Each end of a carriage needs a cover that also tends the steel strip running through it; 1,200 a year. Datum: carriage middle, heights from the bed. The table ends at x 46.5, is 80 wide, and spans z 63 to 76.5. A passage 52 wide runs through its top. M2.5 screws at x 18.75, y ±32.5 hold a sheet whose underside is at z 73.5. Below it a cross slot 10 wide and 3 deep is free for you. The strip, 50 wide, comes down from z 69 and should lie flat from x 60.5 on, its top at z 62.15. The cover must press it there with about 4 N if it rides high. It also holds a felt pad, 6.6 × 46.6 and 6.4 high, to wipe the strip. The body below reaches z 62.3; the strip lies on magnets in a seat in its top, 50.6 wide. At the end of an overrun, a clamp stands at x 69.9. Dust, grease, light chips.

A sloping shell, a pad pocket and a strip shoe in one piece make this a moulding. Acetal slides well on the steel strip and stands grease. The roof and nose are 2 mm thick, and the sides run from 1.4 mm at the table to 2.4 mm at the nose, all with 1° of draft. Over the pad's pocket, a roof left solid down to the felt would be 2.3 to 3.7 mm thick, where acetal would sink and might hold voids. So it is cored from below to 2 mm, and seven ribs 1.2 mm thick reach down to z 68.15 to press the felt. The gaps of about 5 mm are narrower than the felt is high, so that it spreads the ribs' push.

The shell runs from the table's end to x 67, 2.9 mm short of the clamp, and slopes from z 75 to 70. Its rim at z 63 clears the body by 0.7 mm.

For fastening, a 3 mm tongue reaches back into the passage and spreads into two ears, 9.6 wide. They lie in the cross slot under the sheet, so the sheet's own screws hold the cover.

The pad's pocket is 6 × 46 and grips the felt by 0.3 mm a side. Its roof's ribs squeeze the pad 0.4 mm onto the strip. The rib behind the pocket reaches down as a shoe, 0.1 mm above the flat strip, with its edges rounded to 0.6 so that it lays the strip down without scraping.

The part in CadQuery (millimetres):

```python
"""End cover."""

import math

import cadquery as cq

CLEAR = {2.5: 2.9, 3: 3.4, 4: 4.5, 5: 5.5}
STRIP_Z = 62
STRIP_T = 0.15  # its bend down from z 69 stresses it to 265 MPa, and takes 4 N to hold down where it meets the flat
STRIP_TOP = STRIP_Z + STRIP_T
MOULD_R = 0.8
DRAFT = 1
TABLE_L = 93
TABLE_UNDER = 63
TABLE_Z = 76.5
PAD_W = 13
PAD_PITCH = 37.5
PAD_ROWS = 65
PAD_PROUD = 1
TOP_COVER_T = 2
DECK_Z, PASSAGE_W = TABLE_Z - PAD_PROUD - TOP_COVER_T, PAD_ROWS - PAD_W
EAR_W, EAR_T, EAR_PLAY = 9.6, 3, 0.2
NOSE_X, NOSE_W, NOSE_R, NOSE_Z, COVER_ROOT_W, COVER_ROOT_Z, COVER_WALL = 67, 70, 4, 70, 79, 75, 2
NOTCH_W, NOTCH_Z = 46, 65
WIPER_W = 6
WIPER_H = 6.4
WIPER_SQUEEZE = 0.4
WIPER_RIB = 1.5
WIPER_RIB_Z = 64.5
FELT_RIB_T, FELT_RIB_PITCH, FELT_RIBS = 1.2, 5.75, 7  # they press the wiper, under a roof that is cored to COVER_WALL
SHOE_PLAY, SHOE_R = 0.1, 0.6  # the rib behind the wiper reaches down as a shoe, which lays the strip on its magnets
COVER_SCREWS = [(k * PAD_PITCH / 2, s * PAD_ROWS / 2) for s in (-1, 1) for k in (-1, 1)]
WIPER_X = NOSE_X - COVER_WALL - WIPER_W / 2


def span(u, v, z):
    """A rectangle between two pairs of limits, at height z."""
    return cq.Workplane("XY", origin=(sum(u) / 2, sum(v) / 2, z)).rect(u[1] - u[0], v[1] - v[0])


def flare(u, v, z, height, draft):
    """A block on a span, whose sides lean outward by draft on the way to its far end."""
    grow = 2 * abs(height) * math.tan(math.radians(draft))
    return span(u, v, z).workplane(offset=height).rect(u[1] - u[0] + grow, v[1] - v[0] + grow).loft()


def about(width, middle=0):
    return middle - width / 2, middle + width / 2


def nose(wall=0):
    """The end cover's sloping body, or with wall the room under it. In the carriage's coordinates."""
    root, tip = TABLE_L / 2, NOSE_X - wall
    back = root + wall
    root_y, tip_y = COVER_ROOT_W / 2 - wall, NOSE_W / 2 - 1 - wall
    plan = (
        cq.Sketch()
        .polygon([(back, -root_y), (tip, -tip_y), (tip, tip_y), (back, root_y), (back, -root_y)])
        .vertices(">X")
        .fillet(NOSE_R - wall)
        .reset()
    )
    slope = cq.Plane((root, 0, COVER_ROOT_Z - wall), (0, 1, 0), (COVER_ROOT_Z - NOSE_Z, 0, NOSE_X - root))
    body = (
        cq.Workplane("XY", origin=(0, 0, TABLE_UNDER))
        .placeSketch(plan)
        .extrude(TABLE_Z - TABLE_UNDER, taper=DRAFT)
        .cut(cq.Workplane(slope).rect(200, 200).extrude(50))
    )
    if wall == COVER_WALL:
        body = body.edges("not <Z").fillet(MOULD_R)
    return body


def cover_tongue():
    """The tongue that reaches under the top cover, with the two ears that its screws hold."""
    ears = (
        cq.Workplane("XY", origin=(PAD_PITCH / 2, 0, DECK_Z - EAR_T))
        .slot2D(PAD_ROWS + EAR_W, EAR_W, 90)
        .extrude(EAR_T)
    )
    tongue = span((PAD_PITCH / 2, TABLE_L / 2 + 1), about(PASSAGE_W - 2 * EAR_PLAY), DECK_Z - EAR_T).extrude(EAR_T)
    return tongue.union(ears)


wiper_top, shoe = STRIP_TOP + WIPER_H - WIPER_SQUEEZE, STRIP_TOP + SHOE_PLAY
rib_x = WIPER_X - WIPER_W / 2 - WIPER_RIB
rib_y = about(NOTCH_W + 2 * WIPER_RIB)

cover = nose().cut(nose(COVER_WALL))

# Way in for the strip, and the wiper's pocket
cover = cover.cut(
    span((TABLE_L / 2 - 1, TABLE_L / 2 + 2 * COVER_WALL), about(PASSAGE_W), TABLE_UNDER)
    .extrude(DECK_Z - EAR_T - TABLE_UNDER, taper=DRAFT)
)
ribs = flare((rib_x, NOSE_X - COVER_WALL / 2), rib_y, WIPER_RIB_Z, TABLE_Z - WIPER_RIB_Z, DRAFT)
cover = cover.union(ribs.intersect(nose(COVER_WALL / 4)))
cover = cover.union(flare((rib_x, rib_x + WIPER_RIB), rib_y, WIPER_RIB_Z, shoe - WIPER_RIB_Z, -DRAFT))
cover = cover.edges("<Z and |Y").fillet(SHOE_R)
pocket = span(about(WIPER_W, WIPER_X), about(NOTCH_W), WIPER_RIB_Z).extrude(TABLE_Z - WIPER_RIB_Z, taper=DRAFT)
cover = cover.cut(pocket.intersect(nose(COVER_WALL)))

# Thin ribs reach down from the cored roof to the felt
for i in range(FELT_RIBS):
    y = (i - (FELT_RIBS - 1) / 2) * FELT_RIB_PITCH
    cover = cover.union(
        flare(about(WIPER_W + WIPER_RIB, WIPER_X), about(FELT_RIB_T, y), wiper_top, COVER_WALL, DRAFT)
    )
cover = cover.cut(
    span((WIPER_X, NOSE_X + 1), about(NOTCH_W), TABLE_UNDER).extrude(NOTCH_Z - TABLE_UNDER, taper=DRAFT)
)
cover = cover.union(cover_tongue())
cover = cover.cut(
    cq.Workplane("XY", origin=(0, 0, DECK_Z))
    .pushPoints([(x, y) for x, y in COVER_SCREWS if x > 0])
    .circle(CLEAR[2.5] / 2)
    .extrude(-EAR_T)
)

result = cover
```
